Two long walls of a welded robot frame need tying together beside the bay where the drive motors hang. Their inner faces are 320 mm apart, and each wall is 4.76 mm thick with 7 mm holes 17.2 and 61.2 mm above the base plate on which the piece stands. Motor and encoder cables, up to 6 mm thick, cross it 55 to 85 mm above the base and anywhere from 17 to 78 mm either side of the middle. A battery box leans over it from 105 mm up. In bends it sees a side force of about 240 N; the floor below is mopped, and 2,000 are needed a year.

This is a flat tie that has to find its own place for welding. I laser-cut it from 3.04 mm S235, which welds to the walls and takes the frame's powder coat.

It fills the 320 mm between the walls and is 101 mm high, so it stays under the battery box. Two pegs a side, 6 mm wide, enter the 7 mm holes and end flush with the walls' outer faces. Across its corners a peg measures 6.7 mm, so it goes in easily and still locates.

The cables pass through two openings of 110 x 44 mm with 12 mm corners, from 46 to 90 mm above the base. That leaves room for an edge trim round the cables. The uprights beside and between the openings are 35, 30 and 35 mm wide. Under 240 N they see 240/(100 × 3.04) = 0.8 MPa of shear and some 3 MPa of bending, so strength doesn't set the thickness.

The part in FreeCAD (millimetres):

```python
"""Cross wall, drawn lying flat: x runs from wall to wall, y up from the top of the base plate, z through the sheet.

BASE_Z, PEGS_Z and CROSS_WALL_Z are heights above the floor; MOTOR_WAY is measured from the base plate's top.
"""

import FreeCAD as App
import Part
from FreeCAD import Vector

SHEET = 3.04
PLATE = 4.76
BASE_Z = 40
BASE_TOP = BASE_Z + PLATE
WALL_Y = 160
CROSS_WALL_Z = 146
WALL_OUT = WALL_Y + PLATE
PEG_W = 6
PEGS_Z = (62, 106)
MOTOR_WAY = ((70, 68), 110, 44, 12)


def cable_way(opening, side=1):
    """The outline of an opening for cables or air."""
    (x, y), length, height, r = opening
    corner = Vector(side * x - length / 2 + r, y - height / 2 + r, 0)
    core = Part.makePlane(length - 2 * r, height - 2 * r, corner)
    return core.makeOffset2D(r)


def cross_outline(top):
    """A plate between the frame's walls, with two pegs into each."""
    right = [(WALL_Y, 0)]
    for z in PEGS_Z:
        low = z - BASE_TOP - PEG_W / 2
        high = low + PEG_W
        right += [(WALL_Y, low), (WALL_OUT, low), (WALL_OUT, high), (WALL_Y, high)]
    right.append((WALL_Y, top - BASE_TOP))
    left = [(-x, y) for x, y in reversed(right)]
    points = [Vector(x, y, 0) for x, y in right + left]
    return Part.Face(Part.makePolygon(points + points[:1]))


wall = cross_outline(CROSS_WALL_Z).extrude(Vector(0, 0, SHEET))
for s in (-1, 1):
    wall = wall.cut(cable_way(MOTOR_WAY, s).extrude(Vector(0, 0, SHEET)))

result = wall
Part.show(result)
```
